- Job: close the front of a linear motor's body and centre what lies inside.
- All depths are from the body's front face.
- Steel housing tube: bore 53 mm with a 0.5 mm lead-in, outside 56.94, starts at 3 mm. An O-ring, 51 mm bore and 1 mm cord, seals in it.
- A 600 V winding: starts at 9 mm, 34.1 to 47.8 mm in diameter.
- Liner tube: 34 mm outside, starts at 4 mm.
- Bush: sleeve 31.74 mm; flange 34.6 × 1.5 mm, its face at 1 mm.
- Bush retainer: 48 mm disc let in by 1 mm, with two M2.5 screws 41 mm apart.
- An end block presses with 6 kN on the front face, outside 51 mm diameter.
- Strong magnets pass through at up to 8.23 m/s and must not be braked.
- About 100 °C; water jets. 300 a year.

A metal ring here would carry eddy currents and brake the magnets, and it would sit against a live coil. Phenolic laminate avoids both. I turn the piece from thick tube and tap it in a jig.

Outside, a 3 mm rim of 56.94 mm sits against the tube's end, and a 52.94 mm spigot reaches 6 mm into it for bonding. The O-ring groove has a 51.4 mm root. That leaves 0.8 mm for the 1 mm cord, a 20 % squeeze.

The rim passes the end block's force on to about 256 mm² of the tube's end, inside which the lead-in starts. There 6,000 / 256 gives 23 MPa, low for laminate in compression.

Inside, the steps follow in order: a 48.2 mm recess, a 34.8 mm flange seat, a 31.8 mm bore and a 34.06 mm liner seat. The M2.5 holes are blind and leave 1.6 mm of laminate before the coil.

The part in FreeCAD (millimetres):

```python
"""Front end piece. Of laminate: the magnets drive no eddy currents in it, and it insulates the first coil."""

import math
import FreeCAD as App
import Part
from FreeCAD import Vector

SLIP = 0.06  # play of slip fits and bonded seats, on the diameter
EDGE, BREAK = 0.5, 0.3  # lead-in chamfer; the same on thin walls
CORE = {2.5: 2.05, 4: 3.3, 5: 4.2, 6: 5, 8: 6.8, 16: 14}  # tap drills
POINT = 140  # drill point angle
FORCER_D = 57
BORE_D = 31.8
YOKE_ID = 53
SHELL_D = FORCER_D - SLIP
END_T, END_RIM = 9, 3  # wall of each end piece; the front one's rim
SPIGOT_D, SPIGOT_L = YOKE_ID - SLIP, 6
SEAL_ROOT, SEAL_W, SEAL_AT = 51.4, 1.4, 3  # groove, from the front spigot's end
LINER_D, LINER_SEAT = 34, 4  # the liner ends this far inside each face
SMALL_M = 2.5
WALL_TAP, WALL_DRILL = 5.2, 6  # blind M2.5 holes in the end walls
FLANGE_T = 1.5
FLANGE_SEAT = 34.8
RETAINER_SCREWS = 41
RECESS_D, RECESS = 48.2, 1  # locates the retainer in the end piece


def point_length(d):
    return d / 2 / math.tan(math.radians(POINT / 2))


def revolved(profile):
    """The solid of revolution about z, from (diameter, z) corners."""
    points = [Vector(d / 2, 0, z) for d, z in profile]
    section = Part.Face(Part.makePolygon(points + points[:1]))
    return section.revolve(Vector(0, 0, 0), Vector(0, 0, 1), 360)


def tapped_hole(m, tap, drill):
    """A blind tapped hole below z = 0, with the drill's point."""
    return revolved([(0, 0), (m, 0), (m, -tap), (CORE[m], -tap), (CORE[m], -drill), (0, -drill - point_length(CORE[m]))])


def ring_groove(root, outer, z, width):
    """A square groove round z."""
    return revolved([(root, z - width / 2), (outer + 1, z - width / 2), (outer + 1, z + width / 2), (root, z + width / 2)])


def end_bore():
    """Seats of the retainer, the bush and the liner in an end piece, from the outer face inward."""
    return [(RECESS_D + 2 * BREAK, 0), (RECESS_D, -BREAK), (RECESS_D, -RECESS), (FLANGE_SEAT, -RECESS), (FLANGE_SEAT, -RECESS - FLANGE_T), (BORE_D, -RECESS - FLANGE_T),
            (BORE_D, -LINER_SEAT), (LINER_D + SLIP, -LINER_SEAT), (LINER_D + SLIP, EDGE - END_T), (LINER_D + SLIP + 2 * EDGE, -END_T)]


def retainer_holes():
    return [Vector(side * RETAINER_SCREWS / 2, 0, -RECESS) for side in (1, -1)]


def end_outside(rim):
    """Spigot and rim of an end piece, from the spigot's end to the outer face."""
    end = -rim - SPIGOT_L
    return [(SPIGOT_D - 2 * EDGE, end), (SPIGOT_D, end + EDGE), (SPIGOT_D, -rim), (SHELL_D, -rim), (SHELL_D, -EDGE), (SHELL_D - 2 * EDGE, 0)]


end = revolved(end_bore() + end_outside(END_RIM))
end = end.cut(ring_groove(SEAL_ROOT, SPIGOT_D, SEAL_AT - END_T, SEAL_W))
for position in retainer_holes():
    end = end.cut(tapped_hole(SMALL_M, WALL_TAP, WALL_DRILL).translated(position))

result = end
Part.show(result)
```
